- Covers the end of a push handle on a therapy cart, where a steel side plate carries the handle's tube.
- Datum: the boss's own centre, on the plate's outer face.
- The plate is 5 mm thick. Its end is round, 18 mm in radius, about a point 9 mm behind and 8 mm above the datum.
- Two M4 screws, 12 mm long, come through the plate from inside, 16.5 mm below the datum and 9.5 mm either side of it.
- The handle's 400 N pull stays in tube and plate. The boss takes only a resting hand and knocks on door frames.
- Wiped with disinfectant.
- 400 a year, for both ends.

The boss has to hide a steel edge and be pleasant to touch; strength is not in question. A plain round body does both, and at 400 a year it is quickly turned from ABS rod, coloured through, so that scratches show little.

The furthest point of the plate's round end lies √(9² + 8²) + 18 = 30 mm from the centre. A radius of 30 mm just hides it when seen from the side, but leaves nothing for the edge at the plate: a 3 mm rounding there makes the boss only 27 mm in radius where it meets the plate, and the steel corner stands bare by up to 3 mm, where a hand can feel it. So the radius is 31 mm and the edge at the plate is broken by only 0.3 mm; the boss covers the corner by 31 - 0.3 - 30 = 0.7 mm. The boss is 36 mm long. Its outer edge is rounded by 7 mm for hands and door frames.

The 12 mm screws leave 7 mm beyond the plate. Threads cut in ABS would wear when the boss is removed, so two holes, 5 mm wide and 9 mm deep, take brass M4 inserts. No screw shows from outside.

The part in FreeCAD (millimetres):

```python
"""Handle boss. The origin is the datum on the plate's outer face; z points away from the plate, and x points down."""

import math
import FreeCAD as App
import Part
from FreeCAD import Vector

BOSS_R = 31  # the plate's round end reaches 30 from the datum
BOSS_LENGTH = 36


def polar(radius, angle):
    return radius * math.cos(math.radians(angle)), radius * math.sin(math.radians(angle))


def hole_body(d, depth):
    """A drilled hole with its conical end, going up from z = 0."""
    lead = 0.3  # starts clear of the face
    bore = Part.makeCylinder(d / 2, depth + lead, Vector(0, 0, -lead))
    tip = Part.makeCone(d / 2, 0, 0.3 * d, Vector(0, 0, depth))
    return bore.fuse(tip)


BOSS_INSERTS = [polar(19, angle) for angle in (-30, 30)]
BOSS_HOLES = [hole_body(5, 9).translated(Vector(x, y, 0)) for x, y in BOSS_INSERTS]

boss = Part.makeCylinder(BOSS_R, BOSS_LENGTH)
# the edge at the plate is only broken, to keep the steel covered
boss = boss.makeChamfer(0.3, [e for e in boss.Edges if abs(e.CenterOfMass.z) < 1e-4])
boss = boss.makeFillet(7, [e for e in boss.Edges if abs(e.CenterOfMass.z - BOSS_LENGTH) < 1e-4])
boss = boss.cut(BOSS_HOLES)

result = boss
Part.show(result)
```
